This piece closes the top of an 80 litre hydraulic tank and carries its filler.

The tank below is an open trough of 3 mm mild steel sheet, 540 mm wide outside. Its two end plates are 440 mm apart and rise past the trough's rim, so the piece lies between them. At the sides it may overhang by up to 20 mm.

Measured from the front end plate and the centre line, the filler neck stands at 53 mm and 84 mm to the right. It is a steel tube, 60 mm outside and 52 inside, 70 mm tall, with a vented cap, and someone may rest a 20 kg can on it.

The joint must hold oil on slopes and over bumps. The tank is never opened again except through its fittings. We build fifty a year.

A flat plate is enough: the tank is vented, so the lid holds back splashing oil and carries a can, not pressure. I use 3 mm S235, the same as the trough, so both edges take the same welding heat.

It is 440 mm long, to fit between the end plates, and 552 mm wide. That overhangs the trough by 6 mm on each side and leaves a ledge for a continuous fillet weld from outside. A lid cut flush would leave only a corner edge to weld.

The filler hole is 52 mm, equal to the neck's bore. The neck's wall therefore stands fully on the plate and is welded round its outside, and no lip catches the oil.

The laser cuts outline and hole in one go, with no folding. The outside is powder-coated with the finished tank.

The part in CadQuery (millimetres):

```python
"""Oil tank lid. Takes the oil tank's neck, or the fuel tank's level sender and breathers"""

import cadquery as cq

FILLER = (1483, 84)
TANK_T = 3
TANK_LAND = 6
NECK_D = 60
OIL_TANK = dict(x=1430, length=440, width=540)  # 80 litres

tank = OIL_TANK

d, spots = NECK_D - 8, [FILLER]
lid = (
    cq.Workplane("XY")
    .box(tank["length"], tank["width"] + 2 * TANK_LAND, TANK_T, centered=(False, True, False))
    .cut(
        cq.Workplane("XY")
        .pushPoints([(x - tank["x"], v) for x, v in spots])
        .circle(d / 2)
        .extrude(TANK_T)
    )
)

result = lid
```
